This piece joins ball nut and rod in an electric cylinder and slides in a 40 mm barrel. Zero is its rear face; bumpers and stroke leave it 79 mm of length.

- Nut: body 25.5 x 30, shoulder at 32, nose M20 x 1 x 10. Its grease hole is 8 mm behind the shoulder, at any angle. An M4 set screw locks it.
- Rod, from the front: 19.97 mm pilot, 8 deep, then M18 x 1, 20 long. Its bore must be vented.
- Two guide rings 40 x 37 x 5.8; a magnet ring 39 x 33 x 3.8.
- Two acetal keys, 6 x 44 x 5.8 with round ends, left and right, reaching 21.8 mm radius.
- M4 grease nipple, 5 mm hexagon, 2 mm high, facing back at 24.

It carries 2,030 N and 3.8 N m, greased and enclosed. 1,000 a year.

Most of it is round, so I turn it from 6061 bar, with nut seat and ring grooves in one chucking to keep the screw central. Pockets and cross holes are milled afterwards.

The body is 39.4 mm, so only the guide rings and keys touch the barrel. The rings' grooves start at 4 and 69, as far apart as the length sensibly allows, which steadies the rod. The magnet's groove is at 60.

From the rear come a 25.5 mm bore to 32, the nut's thread to 45, the rod's thread, and a 20 mm pilot bore in the last 8 mm. The key pockets are 5.95 mm wide for a light press and have floors at 16 mm radius. Before the keys go in, a hook spanner holds there while the threads are tightened.

An inner groove, 27.5 mm across at 24, feeds the nut's grease hole at any angle. The nipple sits in an 8 mm seat, below the surface. A 3 mm hole at 47 vents the rod.

CAD program (build123d, mm):

```python
"""Piston."""

from build123d import *

BARREL_L = 465
BORE = 40
SPIGOT_H = 10
BUMPER_T = 6
BUMPER_SEAT = 3
STROKE = 350
OVERTRAVEL = 5
NUT_D = 25.5
NUT_NOSE_D = 20
NUT_SEAT = 32
TRAVEL = STROKE + 2 * OVERTRAVEL
END_ROOM = SPIGOT_H - BUMPER_SEAT + BUMPER_T
PISTON_D, PISTON_L = 39.4, BARREL_L - 2 * END_ROOM - TRAVEL
PISTON_TAP_Z, PISTON_CORE_Z, VENT_Z, VENT_D, SET_SCREW_Z = 45, 49, 47, 3, 14
GREASE_Z = 24
GREASE_GROOVE_D = 27.5
GREASE_GROOVE_W = 4
NIPPLE_SEAT_D = 8
NIPPLE_SEAT_R = 17.3
RING_GROOVE_D = 37
RING_GROOVE_W = 6
RING_Z = (4, PISTON_L - 10)
MAGNET_ID = 33
MAGNET_W = 4
MAGNET_Z = 60
GUIDE_W, GUIDE_L, GUIDE_H, GUIDE_FLOOR, GUIDE_Z, GUIDE_GRIP = 6, 44, 5.8, 16, 35, 0.05
ROD_SIZE = 20
ROD_PILOT = 8
ROD_THREAD_D = 18


def disc(d, z0, z1, mode=Mode.ADD):
    """A round boss or bore between two heights, at the current locations."""
    with Locations((0, 0, (z0 + z1) / 2)):
        Cylinder(d / 2, abs(z1 - z0), mode=mode)


def bore(d, z0, z1):
    disc(d, z0, z1, Mode.SUBTRACT)


def rim(part, d, z):
    """The circular edge of that diameter at that height."""
    return part.edges().filter_by(GeomType.CIRCLE).filter_by(lambda e: abs(2 * e.radius - d) < 0.001 and abs(e.arc_center.Z - z) < 0.001)


def turned(*outline):
    """A closed outline of (diameter, z), revolved about z."""
    with BuildPart() as part:
        with BuildSketch(Plane.XZ):
            Polygon(*[(d / 2, z) for d, z in outline], align=None)
        revolve(axis=Axis.Z)
    return part.part


def ring(inner, outer, height):
    return turned((inner, 0), (outer, 0), (outer, height), (inner, height))


def on_back(z):
    """A place on the axis whose z points to the product's back."""
    return Pos(0, 0, z) * Rot(-90, 0, 0)


def key_seat(side):
    """The floor of a guide key's pocket in the piston."""
    return Plane((side * GUIDE_FLOOR, 0, GUIDE_Z), x_dir=(0, 0, 1), z_dir=(side, 0, 0))


with BuildPart() as piston:
    disc(PISTON_D, 0, PISTON_L)
    chamfer(piston.edges().filter_by(GeomType.CIRCLE), 0.5)
    with Locations(*[(0, 0, z) for z in RING_Z]):
        add(ring(RING_GROOVE_D, BORE, RING_GROOVE_W), mode=Mode.SUBTRACT)
    with Locations((0, 0, MAGNET_Z)):
        add(ring(MAGNET_ID, BORE, MAGNET_W), mode=Mode.SUBTRACT)
    bore(NUT_D, 0, NUT_SEAT)
    bore(NUT_NOSE_D, 0, PISTON_TAP_Z)
    bore(NUT_NOSE_D - 1, 0, PISTON_CORE_Z)
    bore(ROD_THREAD_D, 0, PISTON_L)
    bore(ROD_SIZE, PISTON_L - ROD_PILOT, PISTON_L)
    chamfer(rim(piston, NUT_D, 0) + rim(piston, ROD_SIZE, PISTON_L), 0.5)
    for side in (1, -1):  # key pockets; a hook spanner holds in them while nut and rod are tightened
        with BuildSketch(key_seat(side)):
            SlotOverall(GUIDE_L, GUIDE_W - GUIDE_GRIP)
        extrude(amount=GUIDE_H, mode=Mode.SUBTRACT)
    bore(GREASE_GROOVE_D, GREASE_Z - GREASE_GROOVE_W / 2, GREASE_Z + GREASE_GROOVE_W / 2)  # feeds the nut's grease hole at any angle
    with Locations(on_back(GREASE_Z)):
        bore(NIPPLE_SEAT_D, NIPPLE_SEAT_R, BORE / 2)
    with Locations(on_back(GREASE_Z), on_back(SET_SCREW_Z)):
        bore(4, 0, BORE / 2)
    with Locations(on_back(VENT_Z)):  # vents the rod
        bore(VENT_D, 0, BORE / 2)

result = piston.part
```
